Needed 400,000 times a year: the upper body of a quadcopter's folding arm, which holds a motor and the upper bearing of a rotor. From the rotor axis, with x outward and z up from the arm's underside, the motor is a can 8 mm across and 16 long, lying at z 7 with its front face at x −9.6. It drives a crown wheel of 8.05 mm radius on the rotor's shaft. The upper bush is 3.0 mm across, and its flange seats at z 11.4. The rotor's neck, 4.4 mm across, comes down to z 13.8, and its hub turns above z 17.4. The arm swings on a fixed 4 mm pin at (−81.5, 6.5), inside a pocket of 6.6 mm radius; two 0.8 mm motor wires must leave upward there. A cover 1 mm thick closes the underside, held by five 1.4 mm tapping screws from below. A rubber pad on it, at x −14, presses the can upward with about 8 N. At the root the cover also carries a sprung detent plunger, whose top lies at z 8.75 and which the shell must keep down. The rotor lifts up to 0.54 N, and the motor gives off 0.8 W in air of up to 35 °C.

Gear mesh decides this part. Motor cradles and bush seat are in the same ABS moulding, so their distance does not depend on the joint with the cover. Two ribs bored to 8.1 mm seat the can from above. They end over its axis, so it is the cover's pad that keeps it up in them and in mesh; stops at both ends fix it lengthwise. The bush presses into a 2.96 mm bore.

The shell is open below, with 0.95 mm walls and a beam 11 mm wide that rises to z 13.8, which is stiff for its weight. Six slots of 4.2 x 1.5 mm over the can let heat out. A well 5.6 mm across leaves 0.6 mm round the rotor's neck, so the rotor can sit low.

At the root a 7 mm journal, bored to 4.2 mm, turns on the pin. It also keeps the wires off the pin: they pass round its outside and leave by a curved slot 1.4 mm wide. The mould is two halves and one slide, for the window in the tip.

The part in build123d (millimetres):

```python
"""Arm shell A."""

import functools
import math
from build123d import *

WALL = 1.0
DRAFT = 1.0
TALL_DRAFT = 0.6  # deep walls, bosses and ribs
SHUT_OFF = 3.0  # seams, notches and stops lean so far where the halves of a mould shut on each other
LIGHT_WALL = 0.95
RIB = 1.0
LEAD_IN = 0.3
SLIP = 0.15  # seats of what is slipped in or glued
SMALL_PILOT = 1.1
SMALL_BOSS = 3.0
SMALL_WELL = 4.7
SMALL_L = 4
ARM_LENGTH, ARM_OFFSET = 81.5, 6.5  # the hinge lies beside the line of the beam
HINGE = (-ARM_LENGTH, ARM_OFFSET)
BEAM_HALF, BEAM_TOP, BEAM_EDGE = 5.5, 13.8, 1.6
BEAM_FLARE = ((-24, BEAM_HALF), (-6, 6.6))
ROOT_R, ROOT_BOTTOM, ROOT_TOP = 6.2, 4.7, 12.0
ROOT_KINK, ROOT_HEEL, HEEL_R = -68, -75, 10
RAMP = (-56, -48)  # the underside rises to the root
CREASE_X, CREASE_ANGLE, CREASE_RUN = -57, -42, 6  # the top falls to the root behind a slanted crease
POD_R, POD_SHOULDER, CAP_R, POD_TOP = 10.5, 14.0, 8.9, 16.0
STEP_SHIFT, STEP_R, STEP_TOP = 2.7, 9.6, 8.0  # seat of a propeller guard at the tip
GUARD_RIB_ANGLE, GUARD_RIB, GUARD_RIB_TOP = 32, (1.8, 3.2), 12.5  # depth, width
TIP_WINDOW = (4.6, 3.4, 6.0)  # width, bottom, top
TIP_SCREW = (9.9, 0)
EARS = [(-11.5, 7.0), (-11.5, -7.0)]
EAR_TOP, EAR_BOSS_TOP = 4.6, 12.0
BEAM_SCREW, ROOT_SCREW, WELL_H = (-31.5, 0), (-64, 0), 2.4
TOP_SLOTS = (-13.6, -19.3, -25.0)
SLOT_Y = 2.1
SLOT_SIZE = (4.2, 1.5)
JOURNAL_D = 7.0
JOURNAL_H = 1.5
POST_D = 4.0
PIVOT_TOP = 9.2
LEAD_WAY_R, LEAD_WAY_W, LEAD_EXIT = 4.35, 1.4, (120, 168)  # the leads pass outside the journal and leave by a slot in the roof
LEAD_D, COMB_X, COMB_Y, COMB_Z = 0.8, -38.0, 1.0, 10.6  # the comb grips the motor's leads
DETENT_ANGLE = -33
DETENT_H = 3.0
DETENT_GUIDE = (3.9, 6.7)
DETENT_HEAD = (7.0, 8.3)
DETENT_SPRING_L = 5.8
MOTOR_D = 8.0
MOTOR_L = 16.0
MOTOR_X = -9.6
MOTOR_Z = 7.0
CRADLES = (-10.9, -22.15)
BUSH_D = 3.0
BUSH_PRESS = 0.04
BUSH_SEATS = (2.6, 11.4)
BUSH_BOSS_D = 5.0
NECK_WELL_D, NECK_WELL_Z = 5.6, 13.5


def outline(points, inset=0.0):
    """A sketch through corners (u, v) or (u, v, radius), moved inward by inset."""
    turn = math.copysign(1, sum(a[0] * b[1] - b[0] * a[1] for a, b in zip(points, points[1:] + points[:1])))
    points = points if turn > 0 else points[::-1]
    corners = []
    for before, at, after in zip(points[-1:] + points[:-1], points, points[1:] + points[:1]):
        come, go = (Vector(*at[:2]) - Vector(*before[:2])).normalized(), (Vector(*after[:2]) - Vector(*at[:2])).normalized()
        place = Vector(*at[:2]) + Vector(-come.Y - go.Y, come.X + go.X) * (inset / (1 + come.dot(go)))
        corners.append((place, max(at[2] - math.copysign(1, come.cross(go).Z) * inset, 0.4) if len(at) > 2 else 0))
    with BuildSketch() as sketch:
        Polygon(*[place for place, _ in corners], align=None)
        for place, radius in corners:
            if radius:
                fillet(sketch.vertices().sort_by_distance(place)[0], radius)
    return sketch.sketch


def disc(d, *places):
    with BuildSketch() as sketch:
        with Locations(*[tuple(p[:2]) for p in places or [(0, 0)]]):
            Circle(d / 2)
    return sketch.sketch


def oblong(width, length, *places, radius=0.0, angle=0.0):
    with BuildSketch() as sketch:
        with Locations(*[tuple(p[:2]) for p in places or [(0, 0)]]):
            if radius * 2 >= min(width, length):
                SlotOverall(max(width, length), min(width, length), rotation=angle + 90 * (length > width))
            elif radius:
                RectangleRounded(width, length, radius, rotation=angle)
            else:
                Rectangle(width, length, rotation=angle)
    return sketch.sketch


def draw(sketch, start, end, draft=0.0, mode=Mode.ADD, on=Plane.XY):
    """Extrudes a sketch between two levels along a plane's normal; it narrows toward the end by its draft."""
    way, height = math.copysign(1, end - start), abs(end - start)
    with BuildPart() as feature:
        for face in sketch.faces():
            rim = face.edges()
            if draft and len(rim) == 1:  # a round boss or hole is a true cone
                with Locations(Plane(on.offset(start).from_local_coords(rim[0].arc_center), z_dir=on.z_dir * way)):
                    Cone(rim[0].radius, rim[0].radius - height * math.tan(math.radians(draft)), height, align=(Align.CENTER, Align.CENTER, Align.MIN))
            else:
                extrude(on.offset(start) * (face if face.normal_at().Z * way > 0 else -face), amount=height, taper=draft)
    return add(feature.part, mode=mode)


def cut(sketch, start, end, draft=0.0, on=Plane.XY):
    return draw(sketch, start, end, draft, Mode.SUBTRACT, on)


def lead_in(d, at, level, inward):
    """Chamfers the mouth of a bore that runs up (1) or down (-1) from a level."""
    cut(disc(d + 2 * LEAD_IN * math.tan(math.radians(35)), at), level, level + inward * (LEAD_IN + 0.1), 35)


def polar(centre, radius, angle):
    return (centre[0] + radius * math.cos(math.radians(angle)), centre[1] + radius * math.sin(math.radians(angle)))


FORWARD = Plane.XZ  # sketches in (x, z); levels are -y
ACROSS = Plane.YZ  # sketches in (y, z); levels are x


def tangent_angle(x, y, way):
    """Where a line from (x, y) touches the arm's root barrel, as an angle about the hinge."""
    dx, dy = x - HINGE[0], y - HINGE[1]
    return math.degrees(math.atan2(dy, dx) + way * math.acos(ROOT_R / math.hypot(dx, dy)))


INNER_TOUCH, HEEL_TOUCH = tangent_angle(ROOT_KINK, BEAM_HALF, 1), tangent_angle(ROOT_HEEL, -BEAM_HALF, -1) + 360


def beam_plan(inset=0.0):
    sweep = (HEEL_TOUCH - INNER_TOUCH) / 4
    barrel = [(*polar(HINGE, (ROOT_R + 0.01) / math.cos(math.radians(sweep)), INNER_TOUCH + k * sweep), ROOT_R) for k in (1, 3)]
    flare = [(*BEAM_FLARE[0], 40), BEAM_FLARE[1], (0, BEAM_HALF - 1)]
    return outline([*flare[::-1], (ROOT_KINK, BEAM_HALF, 3), *barrel, (ROOT_HEEL, -BEAM_HALF, HEEL_R), *[(x, -y, *r) for x, y, *r in flare]], inset)


def under_arm(lift=0.0):
    """Side outline of all that lies below the arm's underside, raised by lift."""
    shift = 0.3 * lift
    return outline([(-110, -50), (40, -50), (40, lift), (RAMP[1] + shift, lift), (RAMP[0] + shift, ROOT_BOTTOM + lift), (-110, ROOT_BOTTOM + lift)])


@functools.cache
def arm_skin(inset=0.0):
    with BuildPart() as skin:
        draw(beam_plan(inset), -2, BEAM_TOP - inset, TALL_DRAFT)
        fillet(skin.edges().group_by(Axis.Z)[-1].filter_by(lambda e: e.center().X < -6.5), BEAM_EDGE - inset)
        crease = Plane((CREASE_X, 0, -inset), x_dir=polar((0, 0), 1, CREASE_ANGLE), z_dir=polar((0, 0), 1, CREASE_ANGLE - 90))
        cut(outline([(CREASE_RUN, 2 * BEAM_TOP - ROOT_TOP), (-CREASE_RUN, ROOT_TOP), (-60, ROOT_TOP), (-60, 2 * BEAM_TOP - ROOT_TOP)]), -50, 50, on=crease)
        with BuildSketch(Plane.XZ):
            add(outline([(-inset, -2 - inset), (POD_R, -2 - inset), (POD_R - 0.2, POD_SHOULDER - 1.2, 1.5), (CAP_R + 0.1, POD_SHOULDER + 0.1, *([] if inset else [1.2])),
                         (CAP_R - 0.2, POD_TOP - 0.3, 1.4), (-inset, POD_TOP)], inset))
        revolve(axis=Axis.Z)
        draw(disc(2 * (STEP_R - inset), (STEP_SHIFT, 0)), -2, STEP_TOP - inset, DRAFT)
    return skin.part


DETENT_Z, DETENT_SEAT = ROOT_BOTTOM + WALL + 0.05, DETENT_HEAD[1] + DETENT_SPRING_L
ARM_SCREWS = [(at, 0, EAR_TOP) for at in EARS] + [(BEAM_SCREW, 0, WELL_H), (ROOT_SCREW, ROOT_BOTTOM, ROOT_BOTTOM + WELL_H)]


def slots(xs):
    return oblong(*SLOT_SIZE, *[(x, way * SLOT_Y) for x in xs for way in (1, -1)], radius=SLOT_SIZE[1] / 2)


def along_detent(start, end, width):
    """A strip on the detent's line, between two distances from the hinge."""
    return oblong(end - start, width, polar(HINGE, (start + end) / 2, DETENT_ANGLE), angle=DETENT_ANGLE)


def lead_exit():
    with BuildSketch() as slot:
        with BuildLine():
            way = CenterArc(HINGE, LEAD_WAY_R, LEAD_EXIT[0], LEAD_EXIT[1] - LEAD_EXIT[0])
        SlotArc(way, LEAD_WAY_W)
    return slot.sketch


def ear_rooms():
    """In the shell's sides, for the two screw wells of the cover."""
    with BuildPart() as rooms:
        draw(disc(SMALL_WELL + 0.6, *EARS), 0, EAR_TOP, SHUT_OFF)
    return rooms.part


@functools.cache
def make_arm_shell_a():
    with BuildPart() as fittings:
        draw(oblong(RIB + 0.1, 14, *[(x, 0) for x in CRADLES]), BEAM_TOP, MOTOR_Z + 1.5, TALL_DRAFT)
        cut(disc(MOTOR_D + 0.1, (0, MOTOR_Z - 0.05)), MOTOR_X - MOTOR_L, MOTOR_X, on=ACROSS)
        draw(oblong(RIB + 0.1, 4, (MOTOR_X + RIB / 2 + 0.05, 0)), POD_TOP, MOTOR_Z + 2.6, TALL_DRAFT)  # the can's end stops
        draw(oblong(RIB + 0.1, 2.4, (MOTOR_X - MOTOR_L - RIB / 2 - 0.05 - SLIP, 0)), BEAM_TOP, MOTOR_Z + 2.2, TALL_DRAFT)
        draw(oblong(RIB + 0.1, 2 * COMB_Y + 3, (COMB_X, 0)), BEAM_TOP, COMB_Z - 1.2, TALL_DRAFT)
        cut(oblong(2, LEAD_D - 0.1, (COMB_X, COMB_Y), (COMB_X, -COMB_Y)), COMB_Z - 1.2, COMB_Z + LEAD_D / 2)
        draw(along_detent(DETENT_GUIDE[0] + 1.2, DETENT_SEAT - 1, RIB + 0.1), ROOT_TOP, DETENT_Z + DETENT_H + SLIP, TALL_DRAFT)  # keeps the detent down
        draw(disc(SMALL_BOSS + 0.3, TIP_SCREW), POD_TOP, WALL, TALL_DRAFT)
        for at, _, top in ARM_SCREWS[2:]:
            draw(disc(SMALL_BOSS + 0.2, at), BEAM_TOP, top, TALL_DRAFT)
        draw(disc(NECK_WELL_D + 2 * WALL), POD_TOP, NECK_WELL_Z - WALL, DRAFT)
        draw(disc(BUSH_BOSS_D), POD_TOP, BUSH_SEATS[1], DRAFT)
        draw(disc(JOURNAL_D, HINGE), ROOT_TOP, PIVOT_TOP + SLIP)  # parts the leads from the post
        add(arm_skin(WALL / 2), mode=Mode.INTERSECT)
    with BuildPart() as bosses:
        draw(disc(SMALL_BOSS, *EARS), EAR_TOP, EAR_BOSS_TOP, TALL_DRAFT)
        fillet(bosses.edges().group_by(Axis.Z)[-1], 0.8)
    with BuildPart() as shell:
        add(arm_skin())
        add(bosses.part)
        for angle in (GUARD_RIB_ANGLE, -GUARD_RIB_ANGLE):
            draw(oblong(*GUARD_RIB, polar((0, 0), POD_R - 0.1, angle), radius=0.6, angle=angle), STEP_TOP - 0.5, GUARD_RIB_TOP, 2)
        draw(disc(JOURNAL_D, HINGE), ROOT_TOP, ROOT_TOP + JOURNAL_H)
        chamfer(shell.edges().filter_by(lambda e: abs(e.center().Z - ROOT_TOP - JOURNAL_H) < 1e-3 and e.center().X < ROOT_HEEL), LEAD_IN)
        add(arm_skin(LIGHT_WALL), mode=Mode.SUBTRACT)
        cut(tip_window(), POD_R, 2 * POD_R, on=ACROSS)
        add(fittings.part)
        cut(under_arm(WALL), -20, 20, on=FORWARD)
        add(ear_rooms(), mode=Mode.SUBTRACT)
        for at, _, top in ARM_SCREWS:
            cut(disc(SMALL_PILOT, at), top, top + SMALL_L - 0.3)
        cut(disc(SMALL_PILOT, TIP_SCREW), WALL, SMALL_L + 0.7)
        cut(disc(POST_D + 0.2, HINGE), PIVOT_TOP, POD_TOP)
        lead_in(POST_D + 0.2, HINGE, ROOT_TOP + JOURNAL_H, -1)
        cut(lead_exit(), ROOT_TOP - WALL - 0.1, ROOT_TOP)
        cut(disc(NECK_WELL_D), POD_TOP + 0.1, NECK_WELL_Z, DRAFT)
        cut(disc(BUSH_D - BUSH_PRESS), BUSH_SEATS[1], POD_TOP)
        lead_in(BUSH_D - BUSH_PRESS, (0, 0), BUSH_SEATS[1], 1)
        cut(slots(TOP_SLOTS), BEAM_TOP - WALL - 0.1, POD_TOP)
    return shell.part


def tip_window():
    width, bottom, top = TIP_WINDOW
    return oblong(width, top - bottom, (0, (bottom + top) / 2), radius=0.4)


result = make_arm_shell_a()
```
